At the end of each stroke of a diaphragm pump, a plate on the shaft strikes a pin, and the pin shifts the pilot valve. There is one pin at each end, 10,000 a year in all.

Take X along the pin from the middle of the valve housing. With the pilot block central, its fork wall lies from X12.4 to X14.9, with a slot 5.4 mm wide; the pocket behind it starts at X10. The block moves 7 mm either way and is dropped in from above. A bronze bush of 8 mm bore guides the pin from X24 to X54. The plate must have brought the block to its middle when the plate's face reaches X86.

A 5.5 × 1.5 mm O-ring on the pin separates the valve cavity, at up to 8.4 bar, from the pump's air chamber. Fitters must be able to change it from the cavity, which ends at X22 and is 44 mm wide. Air pushes with 0.84 × 50 = 42 N, and block friction adds about 36 N. A torn diaphragm can let liquid in.

This is a slender round part that slides in a bush and carries its seal with it, so I turn it from 303 stainless bar and grind it centreless. 303 cuts easily and won't rust if water gets past a torn diaphragm.

The ground diameter is 7.95 mm, which leaves 0.05 mm in the bush. At the inner end a neck 5 mm across and 3 mm long leaves a 2 mm knob. The fork drops over it and can both push and pull. Pulled by 42 N, the neck sees only 42 / 19.6 = 2 MPa.

The pin is 76 mm long. With its inner end at X10.2 and 0.2 mm of play taken up in the fork, its tip stands at X86 when the block is central.

The O-ring groove is 5.6 mm across at its root, which squeezes the 1.5 mm cord to 1.2 mm, or 20%. It lies 23 to 25 mm from the inner end. There it stays inside the bush throughout the travel, yet comes into view when the pin is drawn into the cavity. Both ends have a 0.5 mm chamfer.

The inner end needs its chamfer for the change of O-ring. The 76 mm pin can't leave a 44 mm cavity, so a new O-ring must stretch from 5.5 to 7.95 mm over the knob and climb the shoulder behind the neck, and sharp corners there can cut it. For the same reason the knob's back edge, the neck's shoulder and the groove's edges have a 0.2 mm radius.

CAD program (FreeCAD, mm):

```python
"""Pilot pin. Drawn into the valve cavity, it shows its O-ring, which is changed there.

Z runs outward along the pin from its inner end, which stands at X10.2 when the pilot block is central.
"""

import FreeCAD as App
import Part
from FreeCAD import Vector

SPLIT_X = 105
SPIGOT_H = 4
TRIP = 17
PLATE_T = 6
PLAY = 0.05
DIAPHRAGM_X = SPLIT_X + SPIGOT_H
PIN_D = 8
NECK_D = 5
KNOB_L = 2
NECK_L = 3
LASH = 0.2
LEAD_IN = 0.5
EDGE_R = 0.2
PIN_TIP = 10.2
PIN_GROOVE = (5.6, 23, 25)
PIN_L = DIAPHRAGM_X - PLATE_T - TRIP - PIN_TIP + LASH


def revolved(*points):
    """A round body about Z from its half section."""
    section = Part.makePolygon([Vector(r, 0, z) for r, z in points + points[:1]])
    return Part.Face(section).revolve(Vector(0, 0, 0), Vector(0, 0, 1), 360)


r, n, neck, (root, start, end) = (PIN_D - PLAY) / 2, NECK_D / 2, KNOB_L + NECK_L, PIN_GROOVE

result = revolved((0, 0), (r - LEAD_IN, 0), (r, LEAD_IN), (r, KNOB_L), (n, KNOB_L), (n, neck), (r, neck), (r, start),
                  (root / 2, start), (root / 2, end), (r, end), (r, PIN_L - LEAD_IN), (r - LEAD_IN, PIN_L), (0, PIN_L))
# A new O-ring comes over the inner end, so the edges from the knob's back to the groove are rounded
edges = [edge for edge in result.Edges if isinstance(edge.Curve, Part.Circle) and abs(edge.Curve.Radius - r) < 0.01
         and KNOB_L - 0.01 < edge.Curve.Center.z < end + 0.01]
result = result.makeFillet(EDGE_R, edges)
Part.show(result)
```
